A door for a wall-hung electrical cabinet on a stone saw. It must keep splashes out to IP54 and also carry the ventilation for 600 W of heat.

Datum: the middle of the cabinet's front; x right and y up, seen from outside.

- Cabinet rim: 530 x 800 outside, 2 mm sheet. Foam gasket 10 wide and 6 thick, to be pressed by a third.
- Hinge screws M6 at x 246, y ±280; closing threads M6 at x -248, y ±280.
- Fan with filter at (120, -270) and outlet filter at (0, 280). Both are about 200 square with a 180 air passage and M4 screws on a 154 square.
- Main switch knob, 48 across, at (-98, -228), with a grommet for a 60 hole.
- Emergency stop, 22 mm type, at (200, 25). Earth stud M6 at (200, -130).
- Opens with a tool only. 60 a year.

The door is a shallow pan of 2 mm S235, 542 x 812, with a 16 mm lip bent up on all sides. The lip stiffens the sheet, so that four fixing points press the gasket evenly. It also reaches 10 mm back over the cabinet's rim with 4 mm of air all round, so water runs off before it meets the seal. The sheet stands 4 mm off the rim, which presses the 6 mm foam by a third.

Air enters low through the fan and leaves high. At about 150 m³/h, 600 W warms it by 12 K. Both openings are 180 mm, with four 4.5 mm holes each.

The knob's hole is 60 mm for its grommet, and the stop button's is 22.5. Five 6.6 mm holes serve the hinges, the two closing screws and the earth stud. Screws in place of a latch mean that the door opens only with a tool.

Every hole is laser-cut in the flat sheet; then the four lips are bent.

The part in build123d (millimetres):

```python
"""Cabinet door."""

from functools import cache
from itertools import product as combinations
from build123d import *

UP, DOWN, RIGHT, LEFT, BACK, FRONT = (0, 0, 1), (0, 0, -1), (1, 0, 0), (-1, 0, 0), (0, 1, 0), (0, -1, 0)
CUT = Mode.SUBTRACT


def both(offset, centre=0):
    return centre - offset, centre + offset


def grid(*axes):
    """Every point from these coordinates; each is one number or several."""
    return list(combinations(*(a if isinstance(a, (list, tuple)) else [a] for a in axes)))


def level(points, z):
    return [(*p[:2], z) for p in points]


CLEAR = {3: 3.4, 4: 4.5, 5: 5.5, 6: 6.6, 8: 9, 10: 11, 12: 13.5, 16: 17.5}
THIN = 2
DECK_Y = (-205, 133)
BELT_COVER_Y = (DECK_Y[1] + THIN, 243)
SEAM = 0.4
GUARD_Y = 270
LUG = 30
SPACER = GUARD_Y - BELT_COVER_Y[1] - THIN
BUTTON_HOLE = 22.5
CABINET = (530, 800, 230)
DOOR_LIP = 16
DOOR_GAP = 4
DOOR_SEAT = CABINET[2] + DOOR_GAP
PANEL_THICK = 5
PANEL_Z = THIN + SPACER + PANEL_THICK
PORT_D = 60
DOOR_FIXING_Y, DOOR_PILLAR = both(280), (6, 20)  # two hinges, and across from them two screws: it opens with a tool only
DOOR_LUGS = grid(THIN + LUG / 2 - CABINET[0] / 2, DOOR_FIXING_Y, DOOR_SEAT - DOOR_PILLAR[1])
HINGE_WALL_HOLE, HINGE_DOOR_HOLE = (CABINET[0] / 2, 0, CABINET[2] - 36), (CABINET[0] / 2 - 19, 0, DOOR_SEAT + THIN)
FAN_SPOT = (-120, -270)
FAN_HOLES = grid(both(77), both(77), 0)
FILTER_SPOTS = (FAN_SPOT, (0, 280))
AIR_HOLE = 180
DOOR_STOP_SPOT = (-200, 25)
DEVICES = {  # width, height, depth, and the places on the panel
    "Spindle inverter": ((160, 250, 170), [(-110, 190)]),
    "Servo drive": ((80, 180, 170), [(30, 200), (125, 200)]),
    "Braking resistor": ((40, 215, 30), [(205, 200)]),
    "Table inverter": ((90, 150, 130), [(-175, -55)]),
    "Lift inverter": ((70, 140, 120), [(-75, -60)]),
    "Power supply": ((50, 130, 110), [(10, -60)]),
    "Safety relay": ((25, 100, 110), [(70, -60)]),
    "Main breaker": ((75, 100, 70), [(-98, -228)]),
    "Main contactor": ((55, 85, 95), [(-170, -228)]),
    "Feed breaker": ((54, 85, 70), [(-30, -228)]),
    "Control breaker": ((36, 85, 70), [(18, -228)]),
    "Terminal strip": ((150, 45, 40), [(125, -235)]),
}
MAIN_SPOT = (*DEVICES["Main breaker"][1][0], PANEL_Z + DEVICES["Main breaker"][0][2])
DOOR_EARTH = (-200, -130)


def facing(way, points):
    """Places at these points whose z looks along way."""
    turn = {UP: (0, 0, 0), DOWN: (180, 0, 0), RIGHT: (0, 90, 0), LEFT: (0, -90, 0), BACK: (-90, 0, 0), FRONT: (90, 0, 0)}[way]
    return [Location(tuple(p), turn) for p in points]


def holes(diameter, depth, points, way=UP):
    """Holes in a face that looks along way."""
    with Locations(*facing(way, points)):
        Cylinder(diameter / 2, depth, align=(Align.CENTER, Align.CENTER, Align.MAX), mode=CUT)


def slab(plane, outline, thickness, mode=Mode.ADD, taper=0):
    with BuildSketch(plane) as sketch:
        Polygon(*outline, align=None)
    extrude(sketch.sketch, thickness, dir=plane.z_dir, taper=taper, mode=mode)


def bent(plane, path, sheet, width, radius=None):
    """Sheet along a centre line with an inside radius at each corner, from the plane over its width."""
    with BuildSketch(plane) as section:
        with BuildLine():
            FilletPolyline(*path, radius=(radius or sheet) + sheet / 2)
        trace(line_width=sheet)
    extrude(section.sketch.clean(), width, dir=plane.z_dir)


def pan(width, height, depth):
    """A sheet on z = 0 with its four edges bent up and meeting at the corners."""
    bend = 2 * THIN
    for turn, across, along in ((0, width, height), (90, height, width)):
        side = Plane.XZ.rotated((0, 0, turn))
        half = (across - THIN) / 2
        bent(side.offset(bend - along / 2), [(-half, depth), (-half, THIN / 2), (half, THIN / 2), (half, depth)], THIN, along - 2 * bend)
        for x in both(half):
            slab(
                side.offset(THIN + SEAM - along / 2), [(x - THIN / 2, bend + 1), (x + THIN / 2, bend + 1), (x + THIN / 2, depth), (x - THIN / 2, depth)],
                along - 2 * (THIN + SEAM)
            )


FILTER_SCREWS = [(u + x, v + y, 0) for u, v in FILTER_SPOTS for x, y, _ in FAN_HOLES]
HINGE_WALL_HOLES, HINGE_DOOR_HOLES = (grid(x, DOOR_FIXING_Y, z) for x, _, z in (HINGE_WALL_HOLE, HINGE_DOOR_HOLE))


@cache
def make_cabinet_door():
    """Its outside is z = 0; seen from there y is up and x runs to the left, against the brief's x"""
    with BuildPart() as door:
        pan(*(side + 2 * (DOOR_GAP + THIN) for side in CABINET[:2]), DOOR_LIP)
        holes(CLEAR[6], THIN, [(*DOOR_EARTH, THIN), *((-x, y, THIN) for x, y, _ in (*DOOR_LUGS, *HINGE_DOOR_HOLES))])
        holes(AIR_HOLE, THIN, level(FILTER_SPOTS, THIN))  # the air comes in through the fan, and leaves over the drives
        holes(CLEAR[4], THIN, level(FILTER_SCREWS, THIN))
        holes(PORT_D, THIN, [(-MAIN_SPOT[0], MAIN_SPOT[1], THIN)])
        holes(BUTTON_HOLE, THIN, [(*DOOR_STOP_SPOT, THIN)])
    return door.part


result = make_cabinet_door()
```
